At the elbow of a handling arm, a 60 mm shaft carries a hub whose end lies 73 mm from the arm's middle plane, and a roller bearing whose inner ring begins at 89 mm; a lock nut clamps the two together through the part wanted here, one on each side, 24 a year. A rubber shaft seal for 70 mm, standing between 76.5 and 86.5 mm, must run on it and keep scale and dust from the bearing. The shaft's bearing seat is ground to 60.02 mm and has to pass through, and the joint rocks at up to 20° a second.

A seal that runs in forge dust wears a groove into whatever it touches. If it ran on the shaft or the hub, a costly part would be scrap, so a loose ring takes the wear and is changed with the seal.

It is turned from 42CrMo4, hardened, and ground where the lip runs. The outside is 69.95 mm for the seal. The 60.1 mm bore slides over the bearing seat with 0.08 mm of room, which leaves a wall of almost 5 mm to carry the nut's clamp. The length, 16 mm, is exactly the gap between hub and inner ring, so the ring also sets the bearing's place. All edges have 1 mm chamfers, and the outer ones let the seal's lip slide on without being cut.

The model, in build123d:

```python
"""Elbow sleeve. z = 0 is the end against the hub, 73 mm from the arm's middle plane; z runs outward to the bearing."""

import math
from collections import namedtuple
from build123d import *

PLAY = 0.05
Spherical = namedtuple("Spherical", "bore od wide nut_d nut pitch")  # a spherical roller bearing with its lock nut, DIN 981
BEARING_22212 = Spherical(60, 110, 28, 80, 11, 2)
Pivot = namedtuple("Pivot", "bearing hub_d hub sleeve_d seal_d seal mouth seat end body flange cap_t circle screw count centre_hole")
ELBOW_PIVOT = Pivot(BEARING_22212, 90, 73, 70, 100, 10, 75, 110, 139, 130, 176, 12, 154, 10, 6, 72)
SHIM = 2
CAP_SPIGOT = 4


def outline(*corners, on=Plane.XY):
    """A face through corners (x, y), (x, y, radius) or (x, y, -chamfer)."""
    points, edges, ends = [Vector(*c[:2]) for c in corners], [], []
    for k, (corner, here) in enumerate(zip(corners, points)):
        size = corner[2] if len(corner) > 2 else 0
        back, ahead = (points[k - 1] - here).normalized(), (points[(k + 1) % len(points)] - here).normalized()
        half = math.radians(back.get_angle(ahead)) / 2
        cut = size / math.tan(half) if size > 0 else -size
        ends.append((here + back * cut, here + ahead * cut))
        if size > 0:
            edges.append(Edge.make_three_point_arc(ends[-1][0], here + (back + ahead).normalized() * (size / math.sin(half) - size), ends[-1][1]))
        elif size < 0:
            edges.append(Edge.make_line(*ends[-1]))
    edges += [Edge.make_line(ends[k - 1][1], ends[k][0]) for k in range(len(ends)) if (ends[k - 1][1] - ends[k][0]).length > 1e-6]
    return on * Face(Wire(edges))


def half_section(*corners):
    """Corners (diameter, z), (diameter, z, chamfer) or (diameter, z, -radius) of a piece that is revolved about z."""
    return outline(*[(c[0] / 2, c[1], -c[2] if len(c) > 2 else 0) for c in corners], on=Plane.XZ)


def sleeve(outside, bore, length, edge=1):
    with BuildPart() as ring:
        revolve(half_section((bore, 0, edge), (outside, 0, edge), (outside, length, edge), (bore, length, edge)), Axis.Z)
    return ring.part


Stack = namedtuple("Stack", "step inner outer rim thread roof")


def stack(pivot):
    """From the arm's plane to the cartridge's shoulder, the bearing's two faces, the cartridge's rim, the end of the shaft's thread and the inside of the cap."""
    step = pivot.mouth + pivot.seal + 2
    outer = step + SHIM + pivot.bearing.wide
    return Stack(step, step + SHIM, outer, outer + SHIM + CAP_SPIGOT, outer + pivot.bearing.nut + 1, outer + pivot.bearing.nut + 3)


pivot = ELBOW_PIVOT

result = sleeve(pivot.sleeve_d - PLAY, pivot.bearing.bore + 0.1, stack(pivot).inner - pivot.hub)
```
